We need a small sliding support, 4,800 a year, for the slats of a welding table. Each slat weighs 27 kg and is now and then pushed 600 mm lengthwise across its supports, with nothing on it.

Under the slat stand two M10 levelling studs, 50 mm either side of its centreline. The slat has 28 mm holes, with mouths chamfered to 30 mm, in rows on those same two lines. Bare stud tips would catch in them. The support lies loose on both studs, must not be dragged off them, and rises and falls as they are set. One support may briefly carry the whole slat.

An M12 screw midway between the studs then pulls the slat down on it. The studs' lock nuts leave 9.6 mm below the slat at the middle setting and 6.6 mm at the lowest. Grinding dust and spatter get in.

A flat bar, 124 x 30 x 6 mm, bridges the two studs. Its middle always lies under the 70 mm wide strip of slat between the two rows of holes, so its ends cannot rise into a hole that passes over them.

The lock nuts decide the thickness: at the lowest setting 6.6 mm is left, and 6 mm fits with 0.6 to spare. Two blind pockets, 10.5 mm wide and 3 mm deep, drop over the stud tips and keep the bar in place when the slat drags on it. The 3 mm left above each pocket keeps the sliding face closed. A 13.5 mm hole in the middle clears the M12 screw.

If the whole slat bears on the middle, the bar sees 265 N x 100 / 4 / 99 mm³ = 67 MPa beside that hole. S235 is enough, at 141 MPa allowed.

The outline is laser-cut, the pockets are milled with flat floors, and zinc plating protects the bar from rust.

The model, in build123d:

```python
"""Seat. Lies with its pockets on two studs and is levelled by them. The slat slides on it, so the tool holes never meet those studs."""

from build123d import *

CLEAR_M12 = 13.5
STUD_PITCH = 100
SEAT_LENGTH, SEAT_WIDTH, SEAT_THICK, SEAT_POCKET, SEAT_POCKET_DEPTH = 124, 30, 6, 10.5, 3
BAR_CORNER = 3
STUD_PAIR = [(s * STUD_PITCH / 2, 0) for s in (-1, 1)]
ON_FLOOR = (Align.CENTER, Align.CENTER, Align.MIN)

with BuildPart() as seat:
    with BuildSketch():
        RectangleRounded(SEAT_LENGTH, SEAT_WIDTH, BAR_CORNER)
    extrude(amount=SEAT_THICK)
    Hole(CLEAR_M12 / 2)
    with Locations(STUD_PAIR):
        Cylinder(SEAT_POCKET / 2, SEAT_POCKET_DEPTH, align=ON_FLOOR, mode=Mode.SUBTRACT)

result = seat.part
```
